The drive of a welding positioner is fitted and serviced through a hatch in the back of its headstock. The hatch needs a cover against spatter and grinding dust.

Heights are from the floor, widths from the centreline.

- The opening is 320 mm wide, from 430 to 795 mm high, with 20 mm corners.
- A raised frame surrounds it, 350 mm wide, from 410 to 820 mm high. It has M6 threads at 140 mm either side, at 420 and 808 mm.
- The motor's end stands 5 mm inside the frame's outer face, so nothing may reach inward.

Fitters rest tools against it and wipe it down. It comes off a few times a year. Quantity: 60 a year.

With the motor 5 mm behind it, the cover has to be flat, with no inward flange or stiffener. I cut it by laser from 2 mm brushed stainless 304. That needs no paint, so wiping and tools cannot chip it.

It has the frame's own outline, 350 × 410 mm with 8 mm corners. It laps the opening by 15 mm at the sides, 20 mm below and 25 mm above, and no edge stands beyond the frame.

Four plain 6.6 mm holes take M6 button-head screws in the wider laps above and below. Keyholes would let it hang while the screws are loosened, but they would leave slots open to dust. At about 2.3 kg one hand can hold it.

The model, in CadQuery:

```python
"""Head hatch cover, drawn lying flat: x is the width from the centreline, y the height from the floor."""

import cadquery as cq

CLEAR = {4: 4.5, 5: 5.5, 6: 6.6, 8: 9, 10: 11, 12: 13.5, 16: 17.5}
SHEET = 2


def grid(xs, ys):
    return [(x, y) for x in xs for y in ys]


HEAD_HATCH = dict(cover=(350, 410, 820), screws=grid((-140, 140), (420, 808)))
HATCH_RADII = dict(cover=8)


def hatch_cover(hatch):
    """A flat sheet with rounded corners and plain screw holes."""
    width, low, high = hatch["cover"]
    return (
        cq.Workplane("XY")
        .center(0, (low + high) / 2)
        .rect(width, high - low)
        .extrude(SHEET)
        .edges("|Z")
        .fillet(HATCH_RADII["cover"])
        .cut(cq.Workplane("XY").pushPoints(hatch["screws"]).circle(CLEAR[6] / 2).extrude(SHEET))
    )


def make_head_hatch_cover():
    return hatch_cover(HEAD_HATCH)


result = make_head_hatch_cover()
```
